Elbow body of a foundry robot, carrying four motors, an oil-filled gear case and the forearm. Origin on axis 3; x forward, y left, z up.
- Axis 3 reducer: face y −100, pilot 160, twelve M8 on 181, one 10 mm dowel at x/z 87.4/23.4.
- Its motor: face y −34, pilot 110, four M8 on 145.
- Three motors: faces x 104, pilots 50, four M5 on 90, at y/z 64.4/107.9, −42.8/222.6, 39.6/214.6.
- Forearm's nose: face x 216; M12 at −80/262, 96/262, −85/108, 98/108, −76/14, 96/14; 10 mm dowels −84/45, 102/225.
- Shaft bearings behind x 128: 28×8 at 0/175, 35×11 at 0/80.5.
- Rear cover: face x 110; M6 at 163/−99, 184/94, 104/268, −91/274, 5/−116, −86/128; a seventh M6 enters the ear from behind at −90/−66/−37.
- Equipment: face y 131; M8 at x/z 140/165, 190/165, 165/245.
- Harness hole 40 at 280/−22/−48.
- Plug block for the motor cables: face x 110; M6 at y/z −28/122, −28/158.
- Sockets on the left: customer M20×1.5 at 222/35/−58, air M16×1.5 at 254/35/−36.
- Oil plugs: gear case M16×1.5 at 165/0/281 and 190/−97/138; reducer M10 at −74/−34/0 and 0/−34/−74.
- Calibration gauge: reamed seat 6 mm, 6 deep, in the right side at 150/−100/0.
- Stop lugs reach y −120 at z 43–70 and 143–175.
- Peak 3,060 N m; light; IP67; 1,200 yearly.

It rides at the end of the lower arm, so it is aluminium A356. Sand casting suits 1,200 a year and a body with this many rooms. The mould parts at x 110, which is also the rear cover's face.

Reducer and elbow motor share one round ear, with their seats 66 mm apart on its two sides. The whole forearm hangs on the ear's root, so the root keeps its full 72 mm as cast, with a 20 mm fillet on the motor's side. Two 32 mm corings thin its heavy corners.

Ahead of the cover's face lies the gear case, open to the front and closed by the nose. Both shaft bearings, the nose's threads and its dowel holes are cut from that side in one set-up, so the shafts line up with the nose. The three small motors bolt on from behind, each in a pilot bore with a step for an O-ring.

A hollow keel below the case takes the harness. Cast lugs beside the ear meet the stops, and five sides are milled.

The part in CadQuery (millimetres):

```python
"""Arm housing."""

import math
import cadquery as cq

ELBOW_OFFSET = 175
DRAFT = 1.5
STOCK = 3  # on cast faces that are machined
LEAD = 0.5  # lead-in chamfer
FIT = 0.01  # interference at a bearing ring or dowel
SQUEEZED = 0.8  # what is left of an O-ring's cord or a rubber gasket's thickness
PITCH = {3: 0.5, 4: 0.7, 5: 0.8, 6: 1, 7: 0.75, 8: 1.25, 10: 1.5, 12: 1.75, 16: 1.5, 20: 1.5, 25: 1.5, 28: 1}  # fine at 7 and from 16 up
CASE_DOWEL = (10, 24)
DOWEL_SUNK = 13
GAUGE_SEAT = (6, 6)  # reamed, for the pins of the calibration gauge
ELBOW_MOTOR_PILOT, ELBOW_MOTOR_CIRCLE = 110, 145
WRIST_MOTOR_PILOT, WRIST_MOTOR_CIRCLE = 50, 90
REDUCER_3_PILOT, REDUCER_3_CIRCLE, REDUCER_3_COUNT = 160, 181, 12
WALL_HOLE = 40
GROMMET_WALL = 12
LUG_Y = -120
REDUCER_3_Y = -100
SEAM_X = 110
CASE_FLOOR_X = 128
CASE_FRONT_X = 216
MOTOR_3_Y, WRIST_MOTOR_X, MOTOR_BOSS_Y = -34, 104, 110
CASE_UPPER = [((110, -101, 0), (0.03, -1, 0)), ((110, 120, 0), (0.03, 1, 0)), ((110, 0, 284), (0.03, 0, 1)), ((110, 0, -10), (0.03, 0, -1)), ((CASE_FRONT_X + STOCK, 0, 0), (1, 0, 0))]
CASE_LOWER = [((110, -101, 0), (0.03, -1, 0)), ((110, 200, 0), (0.03, 1, 0)), ((110, 0, 110), (0.03, 0, 1)), ((110, 0, -130), (0.03, 0, -1)),
              ((110, 200, -88), (0.03, 0.6, -0.8)), ((140, 199, 0), (0.6, 0.8, 0)), ((140, 0, -129), (0.85, 0, -0.5)), ((205, 0, 0), (1, 0, 0))]
KEEL = [((110, -66, 0), (0.03, -1, 0)), ((110, 42, 0), (0.03, 1, 0)), ((110, 0, 0), (0.06, 0, 1)), ((135, 0, -126), (0.3, 0, -1)), ((110, 0, -127), (0.03, 0, -1)), ((280, 0, 0), (1, 0, 0))]
COVER_SCREWS = [(163, -99, -53), (184, 94, 45), (104, 268, 45), (-91, 274, 135), (5, -116, -90), (-86, 128, 180)]  # y, z, the way its slot runs outward
EAR_R = 100
EAR_ROOT_R, CASE_BOTTOM_Z = 20, -14  # the ear runs into the gear case at its full thickness, with a fillet on the motor's side
EAR_CORINGS, EAR_CORING_D = [(88, 68), (86, -76)], 32  # they thin the two corners of its root
EAR_SCREW = (-90, -66, -37)  # this screw draws the cover's far end onto the ear
CUSTOMER_SOCKET, AIR_PORT, HARNESS_INLET = (222, 35, -58), (254, 35, -36), (280, -22, -48)
HOUSING_LUGS, LUG_REAR_X = [(43, 70, 192), (143, 175, 150)], 89  # from z, to z, to x: the stops of axis 3
PLATE_Y = 131
PLATE_SCREWS = [(x, PLATE_Y, z) for x, z in ((140, 165), (190, 165), (165, 245))]  # M8 equipment holes
CASE_PLUG = (165, 0, 281)
CASE_LEVEL = (190, -97, 138)
ELBOW_PLUGS = [(-74, MOTOR_3_Y, 0), (0, MOTOR_3_Y, -74)]  # filling and level, and drain
PLUG_BLOCK_AT = (SEAM_X, -28, 140)
PINION_4, PINION_5, PINION_6 = (1, 14), (1, 12), (1, 16)  # module, count
WHEEL_6, WHEEL_5 = (1, 96), (1, 116)
LAY_WHEEL, LAY_PINION, WHEEL_4 = (1, 126), (1.5, 14), (1.5, 112)
MOTOR_4_ANGLE, MOTOR_5_ANGLE, MOTOR_6_ANGLE = 23, 132, 45
CASE_WELL = (-88, 106, 4, 269, 16)
NOSE_SCREWS = [(-80, 262), (96, 262), (-85, 108), (98, 108), (-76, 14), (96, 14)]
NOSE_DOWELS = [(-84, 45), (102, 225)]
WAY = {"+X": cq.Vector(1, 0, 0), "-X": cq.Vector(-1, 0, 0), "+Y": cq.Vector(0, 1, 0), "-Y": cq.Vector(0, -1, 0), "+Z": cq.Vector(0, 0, 1), "-Z": cq.Vector(0, 0, -1)}
ORIGIN = (0, 0, 0)


def facing(at, side):
    return cq.Plane(at, (0, 1, 0) if "X" in side else (1, 0, 0), WAY[side])


def seat(at, side):
    return cq.Location(facing(at, side))


def polar(radius, angle):
    return radius * math.cos(math.radians(angle)), radius * math.sin(math.radians(angle))


def spots(at, side, offsets):
    return [facing(at, side).toWorldCoords(p).toTuple() for p in offsets]


def ring(at, side, circle, count, start=0):
    return spots(at, side, [polar(circle / 2, start + 360 * k / count) for k in range(count)])


def lifted(points, side, lift):
    return [(cq.Vector(p) + WAY[side] * lift).toTuple() for p in points]


def oblong(u0, u1, v0, v1, radius):
    shape = cq.Sketch().push([((u0 + u1) / 2, (v0 + v1) / 2)]).rect(u1 - u0, v1 - v0).reset()
    return shape.vertices().fillet(radius).reset() if radius else shape


def cord(pilot):
    return 3 if pilot > 200 else 2


def sealed_bore(points, side, pilot, depth):
    """A pilot bore with a step at its mouth, in which the flange squeezes an O-ring."""
    step = SQUEEZED * cord(pilot)
    floor = lifted(points, side, -step)
    return [("face", floor, round(pilot + 2.8 * cord(pilot), 1), step), ("bore", floor, pilot, depth - step)]


def centres(a, b):
    return a[0] * (a[1] + b[1]) / 2


LAY_Z = ELBOW_OFFSET - centres(WHEEL_4, LAY_PINION)
WRIST_MOTORS_AT = [spots((WRIST_MOTOR_X, 0, z), "+X", [polar(centres(*pair), angle)])[0] for z, angle, *pair in (
    (LAY_Z, MOTOR_4_ANGLE, LAY_WHEEL, PINION_4), (ELBOW_OFFSET, MOTOR_5_ANGLE, WHEEL_5, PINION_5), (ELBOW_OFFSET, MOTOR_6_ANGLE, WHEEL_6, PINION_6))]
CASE_3_SCREWS = ring((0, REDUCER_3_Y, 0), "-Y", REDUCER_3_CIRCLE, REDUCER_3_COUNT)
CASE_3_DOWEL = ring((0, REDUCER_3_Y, 0), "-Y", REDUCER_3_CIRCLE, 1, 180 / REDUCER_3_COUNT)
MOTOR_3_SCREWS = ring((0, MOTOR_3_Y, 0), "+Y", ELBOW_MOTOR_CIRCLE, 4, 45)
WRIST_MOTOR_SCREWS = [p for at in WRIST_MOTORS_AT for p in ring(at, "-X", WRIST_MOTOR_CIRCLE, 4, 45)]
PLUG_BLOCK_HOLES = [(0, 18), (0, -18)]
PLUG_BLOCK_SCREWS = spots(PLUG_BLOCK_AT, "-X", PLUG_BLOCK_HOLES)
REAR_SCREWS = [(SEAM_X, y, z) for y, z, _ in COVER_SCREWS]
HOUSING_CUTS = {  # machined features, see cutter()
    "+X": [("pad", [(CASE_FRONT_X, 10, 147)], (246, 305), STOCK + 0.5, 10),
           ("face", [(CASE_FLOOR_X, 0, z) for z in (ELBOW_OFFSET, LAY_Z)], 60, 3),
           ("bore", [(CASE_FLOOR_X, 0, ELBOW_OFFSET)], 28 - FIT, 8), ("bore", [(CASE_FLOOR_X, 0, LAY_Z)], 35 - 2 * FIT, 11),
           ("spot", [(CASE_FLOOR_X - 9, 0, ELBOW_OFFSET)], 22, 2), ("spot", [(CASE_FLOOR_X - 12, 0, LAY_Z)], 28, 2),
           ("tap", spots((CASE_FRONT_X, 0, 0), "+X", NOSE_SCREWS), 12, 28), ("ream", spots((CASE_FRONT_X, 0, 0), "+X", NOSE_DOWELS), 10 - FIT, 14),
           ("bore", [HARNESS_INLET], WALL_HOLE, GROMMET_WALL + 2)],
    "-X": [("face", WRIST_MOTORS_AT, 108, STOCK + 0.5), *sealed_bore(WRIST_MOTORS_AT, "-X", WRIST_MOTOR_PILOT, 6),
           ("drill", lifted(WRIST_MOTORS_AT, "+X", 6), 24, 24), ("tap", WRIST_MOTOR_SCREWS, 5, 10), ("tap", REAR_SCREWS, 6, 13.6), ("tap", PLUG_BLOCK_SCREWS, 6, 12),
           ("spot", [EAR_SCREW], 28, 9), ("tap", [EAR_SCREW], 6, 12)],
    "-Y": [("face", [(0, REDUCER_3_Y, 0)], 204, 8), *sealed_bore([(0, REDUCER_3_Y, 0)], "-Y", REDUCER_3_PILOT, 42), ("tap", CASE_3_SCREWS, 8, 20),
           ("ream", CASE_3_DOWEL, CASE_DOWEL[0] - FIT, DOWEL_SUNK + 1), ("ream", [(150, REDUCER_3_Y, 0)], *GAUGE_SEAT),
           ("spot", [CASE_LEVEL], 26, 3), ("tap", [CASE_LEVEL], 16, 13)],
    "+Y": [("face", [(0, MOTOR_3_Y, 0)], 176, 8), *sealed_bore([(0, MOTOR_3_Y, 0)], "+Y", ELBOW_MOTOR_PILOT, 8), ("tap", MOTOR_3_SCREWS, 8, 16), ("tap", ELBOW_PLUGS, 10, 27),
           ("pad", [(160, PLATE_Y, 205)], (126, 130), 6, 10), ("tap", PLATE_SCREWS, 8, 16), ("spot", [CUSTOMER_SOCKET, AIR_PORT], 34, 6),
           ("tap", [CUSTOMER_SOCKET], 20, 14), ("tap", [AIR_PORT], 16, 14)],  # air: M16 x 1.5
    "+Z": [("pad", lifted([CASE_PLUG], "-X", 22), (84, 60), 10, 10), ("tap", [CASE_PLUG], 16, 22)]}


def disc(u, v, d):
    return cq.Sketch().push([(u, v)]).circle(d / 2).reset()


def revolved(profile, at=ORIGIN, side="+Z"):
    body = cq.Workplane("XZ").polyline([(d / 2, z) for d, z in profile]).close().revolve(360, (0, 0, 0), (0, 1, 0))
    return cq.Workplane(obj=body.val().moved(seat(at, side)))


def prism(shape, start, end):
    """An outline in (y, z), drawn straight along X."""
    return cq.Workplane("YZ", origin=(start, 0, 0)).placeSketch(shape).extrude(end - start)


def drafted(shape, parting, end, edge=0):
    """The same with draft from the parting, and a radius round the end."""
    body = cq.Workplane("YZ").placeSketch(shape).extrude(abs(end - parting), taper=DRAFT)
    if edge:
        body = body.faces(">X").edges().fillet(edge)
    if end < parting:
        body = body.mirror("YZ")
    return body.translate((parting, 0, 0))


def faceted(facets, x0, x1, inset=0):
    """What lies between x0 and x1 behind all the facets."""
    body = cq.Workplane(origin=((x0 + x1) / 2, 0, 0)).box(x1 - x0, 800, 800)
    for point, normal in facets:
        beyond = cq.Workplane(cq.Plane(point, normal=normal)).workplane(offset=-inset).rect(2000, 2000).extrude(1000)
        body = body.cut(beyond)
    return body


def off_plane(body, *levels):
    """The edges that don't lie in one of the planes x = level."""
    return body.edges().filter(lambda e: not any(abs(e.startPoint().x - x) + abs(e.endPoint().x - x) < 0.01 for x in levels))


def pilot_depth(kind, d, depth):
    """How deep the drill goes ahead of a tap or reamer."""
    return depth + (2 * PITCH[d] if kind == "tap" else 0.6)


def pilot_d(kind, d):
    return round(d - PITCH[d], 2) if kind == "tap" else round(d) - (0.3 if d > 7 else 0.1)


def cutter(kind, d, depth, core=0):
    """What one feature takes away, with its level at z = 0.

    pad, face and spot clear the stock above their level: a rectangle with corners of radius core, a circle, a screw seat.
    bore, drill, tap and ream go down from it.
    """
    if kind == "pad":
        return cq.Workplane().rect(*d).extrude(depth).edges("|Z").fillet(core)
    if kind in ("face", "spot"):
        return cq.Workplane().circle(d / 2).extrude(depth)
    if kind == "bore":
        return revolved([(0, 0.5), (d + 2 * LEAD + 1, 0.5), (d, -LEAD), (d, -depth), (0, -depth)])
    if kind == "drill":
        return revolved([(0, 0.5), (d, 0.5), (d, -depth), (0, -depth - 0.3 * d)])
    small, deep = pilot_d(kind, d), pilot_depth(kind, d, depth)
    return revolved([(0, 0.5), (d, 0.5), (d, -depth), (small, -depth), (small, -deep), (0, -deep - 0.3 * small)])


def machine(body, sides):
    for side, cuts in sides.items():
        for kind, at, *size in cuts:
            tool = cutter(kind, *size).val()
            body = body.cut(cq.Workplane().newObject([tool.moved(seat(p, side)) for p in at]))
    return body


def screw_pockets(radius, x0, x1):
    """A slot from each screw of the rear cover outward, which the room leaves solid."""
    return [
        cq.Workplane("YZ", origin=(x0, 0, 0))
        .transformed(rotate=(0, 0, angle), offset=(y, z, 0))
        .center(30, 0)
        .slot2D(60 + 2 * radius, 2 * radius)
        .extrude(x1 - x0)
        for y, z, angle in COVER_SCREWS
    ]


def ear(y0, y1):
    """A circle about the origin, drawn out along its tangents to an edge at u from v0 to v1."""
    u, v0, v1 = SEAM_X + 8, -118, EAR_R + 4
    low, high = (polar(EAR_R, math.degrees(math.atan2(v, u) + s * math.acos(EAR_R / math.hypot(u, v)))) for v, s in ((v0, -1), (v1, 1)))
    return (
        cq.Workplane("XZ", origin=(0, y1, 0))
        .moveTo(*low)
        .lineTo(u, v0)
        .lineTo(u, v1)
        .lineTo(*high)
        .threePointArc((-EAR_R, 0), low)
        .close()
        .extrude(y1 - y0)
    )


def housing_outside():
    front, ear_face = CASE_FRONT_X + STOCK, MOTOR_3_Y + STOCK
    body = cq.Workplane()
    for facets, x0, radius in ((CASE_UPPER, SEAM_X, 12), (CASE_LOWER, SEAM_X, 12), (KEEL, SEAM_X + 5, 10)):
        body = body.union(off_plane(faceted(facets, x0, 400), x0, front).fillet(radius))
    body = body.union(ear(REDUCER_3_Y - STOCK, ear_face))
    du, dv = polar(EAR_ROOT_R, -45)
    root_fillet = (
        cq.Workplane(origin=(0, 0, CASE_BOTTOM_Z))
        .moveTo(SEAM_X - EAR_ROOT_R, ear_face)
        .lineTo(SEAM_X, ear_face)
        .lineTo(SEAM_X, ear_face + EAR_ROOT_R)
        .threePointArc((SEAM_X - EAR_ROOT_R + du, ear_face + EAR_ROOT_R + dv), (SEAM_X - EAR_ROOT_R, ear_face))
        .close()
        .extrude(ELBOW_OFFSET - CASE_BOTTOM_Z)
    )
    body = body.union(root_fillet.intersect(ear(MOTOR_3_Y, 0)))
    for at in WRIST_MOTORS_AT:
        boss = cq.Workplane(facing(at, "-X")).workplane(offset=-10).circle(102 / 2).extrude(10 + STOCK)
        body = body.union(boss.intersect(prism(oblong(-100, MOTOR_BOSS_Y, 0, 300, 0), 90, 120)))
    for x, y, z in PLATE_SCREWS[1:]:
        body = body.union(drafted(oblong(y - 22, y + STOCK + 2, z - 15, z + 15, 5), SEAM_X, x + 14))
    body = body.union(drafted(disc(*COVER_SCREWS[0][:2], 36), SEAM_X, SEAM_X + 30, edge=6))
    for z0, z1, x in HOUSING_LUGS:
        body = body.union(drafted(oblong(LUG_Y, -88, z0, z1, 5), SEAM_X, x, edge=2))
    return body.union(drafted(oblong(LUG_Y, -105, *HOUSING_LUGS[1][:2], 5), SEAM_X, LUG_REAR_X, edge=2))


def housing_room():
    room = faceted(CASE_LOWER, SEAM_X - 5, 400, 10).union(faceted(KEEL, SEAM_X + 10, 400, 12))
    room = room.cut(prism(oblong(-120, 118, CASE_BOTTOM_Z, 200, 20), 90, 300))  # the gear case
    room = room.cut(prism(oblong(-120, MOTOR_3_Y + 8, -150, 0, 0), 90, SEAM_X + 22))  # the ear's root
    for pocket in screw_pockets(11, 90, SEAM_X + 24):
        room = room.cut(pocket)
    well = (
        oblong(*CASE_WELL)
        .push(NOSE_SCREWS)
        .circle(29 / 2, mode="s")
        .reset()
        .push(NOSE_DOWELS)
        .circle(24 / 2, mode="s")
        .reset()
    )
    room = room.union(prism(well, CASE_FLOOR_X + 2, CASE_FRONT_X + 10))
    y0, y1 = REDUCER_3_Y + 20, MOTOR_3_Y + EAR_ROOT_R
    room = room.union(cq.Workplane("XZ", origin=(0, y1, 0)).pushPoints(EAR_CORINGS).circle(EAR_CORING_D / 2).extrude(y1 - y0))
    return room.union(revolved([(0, -108), (154, -108), (154, -58), (104, -58), (104, -26), (0, -26)], ORIGIN, "+Y"))


housing = housing_outside().cut(housing_room())
result = machine(housing, HOUSING_CUTS)
```
